Owners lift a 10 kg pool cleaner out of the water by this handle while it is still full, with 200 N at the middle of the grip; 12,000 are needed a year. Taking the pivot axis and the machine's centre plane as datum, it turns by 20 degrees each way on two pins with 23 mm shanks, has from 200 to 216 mm off centre on each side to bear on them, and must stop on four lugs of each pin's 31 mm head, which lies just outside that. Outside the head each pin carries a push button, up to 27.7 mm across, which reaches 259 mm off centre and is pressed in by 5.5 mm, so the handle must leave it room and stay open to the thumb there. The shell's crown rises 103 mm above the axis and a hand must pass over it, each end of the grip must hold about a quarter of a litre of foam to float the handle upright, and separate covers close the arms from outside with screws 50 and 188 mm from the axis.

Grip, float housings, inner halves of the arms and pivot bosses are one ASA moulding, so the lifting load crosses no screwed joint on its way to the pins. The mould parts across the grip, and a long core from each side forms the hollows and the bosses.

The grip's centre is 257 mm from the axis, which leaves well over 100 mm for the hand. At its middle the bar is 36 x 34.5 mm with a 2.5 mm wall. As a beam on pivots 416 mm apart it carries 200 x 416 / 4 = 20.8 N m. Even a round tube of 34.5 mm with that wall sees only 11 MPa.

Each boss is 39 mm across and bears on its pin over 15 mm. Four lugs inside, each 25 degrees wide, stand between those of the pin's head and leave the 20 degrees each way. The lugs are cored out to keep the wall even. Eleven ridges under the bar give wet fingers a hold.

The part in CadQuery (millimetres):

```python
"""Handle. Grip, floats, the inner halves of the arms and the pivot bosses in one."""

import math
import cadquery as cq

WALL = 2.5  # of the outer mouldings
DRAFT = 0.6  # degrees
PLAY = 0.3  # between mouldings that move
BOTH = (1, -1)
S35 = (2.8, 3.9, 7.4)
LEAN = 20
GRIP_Z = 257
FLOAT_W = 78
FLOAT_H = 48
FLOAT_R = 18
FLOAT_IN = 136
FLOAT_SEAM = 218
ARM = [(0, 9.5, 222, 244), (50, 14.3, 222, 251), (100, 18.5, 221, 252), (150, 21.6, 217, 250), (200, 23.3, 209, 246), (250, 24.4, 198, 239)]  # (z, half width, inner y, outer y)
ARM_SEAM = [(233, -20), (235.5, 100), (FLOAT_SEAM, 233)]  # (y, z) of the seam between an arm and its cover
BAR = [(0, 18, 239, 273.5), (75, 18.9, 235.5, 274.4), (150, 19.8, 226, 275.3), (225, 20.7, 205, 276.2)]  # (y, half width, underside, top)
RIDGES, RIDGE_PITCH, RIDGE_R, RIDGE_H = 11, 10, 16, 2
ARM_SCREWS = [(50, 221.6), (188, 210.8)]  # (z, y of the head's seat)
HUB_D, HUB_BORE, HUB_IN, HUB_OUT, HUB_FLOOR, NOSE_D, NOSE_IN = 39, 32, 212, 253, 216, 28, 200.7
PIN_D = 23
PIN_HEAD_Y = 220.3
STOPS = 4
LOCK_Y = 190
CIRCLIP_TO = 2.6
NEAR = cq.Location((0, 0, 0), (1, 0, 0), 90)  # pieces of a side are drawn as seen from that side, z pointing outward
HALF_TURN = cq.Location((0, 0, 0), (0, 0, 1), 180)
ENDS = (cq.Location(), HALF_TURN)


def slope(degrees):
    return math.tan(math.radians(degrees))


def polar(r, degrees, about=(0, 0)):
    return about[0] + r * math.cos(math.radians(degrees)), about[1] + r * math.sin(math.radians(degrees))


def pin(d, z0, z1, draft=DRAFT):
    """A round peg or core pin, d across at z0 and drafted toward z1."""
    foot, way, high = cq.Vector(0, 0, z0), cq.Vector(0, 0, math.copysign(1, z1 - z0)), abs(z1 - z0)
    if draft:
        return cq.Solid.makeCone(d / 2, d / 2 - high * slope(draft), high, foot, way)
    return cq.Solid.makeCylinder(d / 2, high, foot, way)


def turned(*profile):
    """A body of revolution about z through these (radius, z)."""
    return cq.Workplane("XZ").polyline(profile).close().revolve(360, (0, 0, 0), (0, 1, 0)).val()


def half_oval(plane, half, high, power, lean):
    """Half of a full oval on the plane's x axis; its flanks lean in by the draft."""
    turns = [k * math.pi / 400 for k in range(401)]
    rise = [math.sin(t) ** (2 / power) if 0 < k < 400 else 0 for k, t in enumerate(turns)]
    back = slope(lean) * abs(high)
    fine = [cq.Vector((half - back * r) * math.copysign(abs(math.cos(t)) ** (2 / power), math.cos(t)), high * r, 0) for t, r in zip(turns, rise)]
    run = [0]
    for a, b in zip(fine, fine[1:]):
        run.append(run[-1] + (b - a).Length)
    points = [fine[0]]
    for k in range(1, 12):
        s = run[-1] * k / 12
        i = sum(r <= s for r in run) - 1
        points.append(fine[i] + (fine[i + 1] - fine[i]) * ((s - run[i]) / (run[i + 1] - run[i])))
    points.append(fine[-1])
    ways = [cq.Vector(-back, way * high, 0).normalized() * (run[-1] / 12) for way in BOTH]
    return cq.Edge.makeSpline(points, tangents=ways, parameters=list(range(13)), scale=False).moved(cq.Location(plane))


def seam_y(z):
    (a, za), (b, zb), (c, zc) = ARM_SEAM
    return a * (z - zb) * (z - zc) / ((za - zb) * (za - zc)) + b * (z - za) * (z - zc) / ((zb - za) * (zb - zc)) + c * (z - za) * (z - zb) / ((zc - za) * (zc - zb))


def arm_body(outer, depth):
    """The inner or the outer half of an arm, reaching a little past the seam."""
    sections, way = [], 1 if outer else -1
    for z, half, y0, y1 in ARM:
        base = seam_y(z) - way * (3.5 + depth / 2)
        plane = cq.Plane((0, base, z), (1, 0, 0), (0, 0, 1))
        bow = half_oval(plane, half - depth, (y1 if outer else y0) - way * depth - base, 2.8, 1.5)
        sections.append(cq.Wire.assembleEdges([bow, cq.Edge.makeLine(bow.endPoint(), bow.startPoint())]))
    return cq.Solid.makeLoft(sections)


def past_seam():
    """All that lies outside the seam of the far arm."""
    a, b, c = ARM_SEAM
    return (
        cq.Workplane("YZ")
        .moveTo(*a)
        .threePointArc(b, c)
        .lineTo(c[0], 330)
        .lineTo(330, 330)
        .lineTo(330, -70)
        .lineTo(a[0], -70)
        .close()
        .extrude(90, both=True)
        .val()
    )


def float_body(depth, end, r):
    """A float from its seam to its rounded end."""
    way, sections = math.copysign(1, end - FLOAT_SEAM), []
    for y in (FLOAT_SEAM - way * (1 + depth), end - way * depth):
        less = depth + slope(1) * (y - FLOAT_SEAM) * way
        big, small, x = 300 - less, FLOAT_H / 2 - 0.4 - less, (FLOAT_W - FLOAT_H) / 2 + 0.4
        turn = math.degrees(math.acos(x / (big - small)))
        joint, crown = polar(small, turn, (x, 0)), big - math.sqrt((big - small) ** 2 - x * x)
        oval = cq.Workplane("XZ", origin=(0, y, GRIP_Z)).moveTo(joint[0], -joint[1])
        for s in BOTH:
            oval = oval.threePointArc((s * (x + small), 0), (s * joint[0], s * joint[1]))
            oval = oval.threePointArc((0, s * crown), (-s * joint[0], s * joint[1]))
        sections.append(oval.close().val())
    body = cq.Workplane(obj=cq.Solid.makeLoft(sections, True))
    return body.faces("<Y" if way < 0 else ">Y").edges().fillet(r - depth)


def bar_body(depth, rows):
    sections = []
    for y, half, low, top in rows:
        plane = cq.Plane((0, y, (low + top) / 2), (0, 0, 1), (0, 1, 0))
        sections.append(cq.Wire.assembleEdges([half_oval(plane, (top - low) / 2 - depth, s * (half - depth), 2.7, 1.5) for s in BOTH]))
    return cq.Solid.makeLoft(sections)


OUTWARD = cq.Location((0, 0, 0), (1, 0, 0), -90)  # z along the handle's +y


def handle_room():
    """The hollow of the handle's far half, which a side core forms."""
    room = (
        cq.Workplane(obj=bar_body(WALL, BAR))
        .union(float_body(WALL, FLOAT_IN, FLOAT_R))
        .union(arm_body(False, WALL))
        .cut(pin(HUB_D - 0.6, HUB_IN, HUB_OUT, 0).moved(OUTWARD))
    )
    for z, y in ARM_SCREWS:
        room = room.cut(pin(8.4, y - 5, 250).moved(cq.Location((0, 0, z)) * OUTWARD))
    return room


def pin_shank(play):
    """The pivot pin's shank, from its head to the circlip."""
    return pin(PIN_D + play, PIN_HEAD_Y, LOCK_Y + CIRCLIP_TO)


def stop_lugs(outside, turn, z0, z1):
    """Sectors round the shank. Those of a pin's head and those in the handle's boss leave room for the swing between them."""
    half = 90 / STOPS - LEAN / 2 - 0.1
    lug = (
        cq.Workplane("XY", origin=(0, 0, z0))
        .moveTo(*polar(PIN_D / 4, -half))
        .lineTo(*polar(outside / 2, -half))
        .threePointArc((outside / 2, 0), polar(outside / 2, half))
        .lineTo(*polar(PIN_D / 4, half))
        .threePointArc((PIN_D / 4, 0), polar(PIN_D / 4, -half))
        .close()
        .extrude(z1 - z0, taper=DRAFT)
    )
    return [lug.rotate((0, 0, 0), (0, 0, 1), turn + 360 * k / STOPS) for k in range(STOPS)]


def hub_room():
    room = cq.Workplane(obj=pin(HUB_BORE - 0.4, HUB_FLOOR, HUB_OUT + 1, -DRAFT))
    for lug in stop_lugs(HUB_BORE + 2, 180 / STOPS, HUB_FLOOR, PIN_HEAD_Y - PLAY):
        room = room.cut(lug)
    room = room.union(pin_shank(0.5))
    for k in range(STOPS):  # each lug is cored out
        x, y = polar(HUB_BORE / 2 - 1.7, (180 + 360 * k) / STOPS)
        room = room.union(pin(2.4, PIN_HEAD_Y, HUB_FLOOR - 1.5).moved(cq.Location((x, y, 0))))
    return room.val().moved(OUTWARD)


end = float_body(0, FLOAT_IN, FLOAT_R).union(arm_body(False, 0))
for z, y in ARM_SCREWS:
    end = end.union(turned((0, y), (3.4, y), (5.5, y + 4), (0, y + 4)).moved(cq.Location((0, 0, z)) * OUTWARD))

ridge = cq.Solid.makeTorus(RIDGE_R - 3.6, 3.6).moved(NEAR * cq.Location((0, 0, 0), (0, 0, 1), 90))
spots = [RIDGE_PITCH * (k - RIDGES // 2) for k in range(RIDGES)]
handle = cq.Workplane(obj=bar_body(0, [(-y, *row) for y, *row in BAR[:0:-1]] + BAR))
for y in spots:
    z = BAR[0][2] + RIDGE_R - RIDGE_H - (BAR[0][2] - BAR[1][2]) * (y / BAR[1][0]) ** 2
    handle = handle.union(ridge.moved(cq.Location((0, y, z))))
handle = handle.union(end).union(end.mirror("XZ"))
for place in ENDS:
    handle = handle.cut(past_seam().moved(place))

room = handle_room()
handle = handle.cut(room).cut(room.mirror("XZ"))

hub = turned(
    (0, NOSE_IN),
    (NOSE_D / 2 - 0.5, NOSE_IN),
    (NOSE_D / 2, NOSE_IN + 0.5),
    (NOSE_D / 2, HUB_IN - 0.3),
    (HUB_D / 2 - 0.6, HUB_IN),
    (HUB_D / 2 + 0.3, HUB_IN + 1),
    (HUB_D / 2 - 0.15, HUB_OUT - 0.6),
    (HUB_D / 2 - 0.7, HUB_OUT),
    (0, HUB_OUT),
)
for place in ENDS:
    handle = handle.union(hub.moved(place * OUTWARD)).cut(hub_room().moved(place))
    for z, y in ARM_SCREWS:
        handle = handle.cut(pin(S35[1], y - 1, 250, 0).moved(place * cq.Location((0, 0, z)) * OUTWARD))

result = handle
```
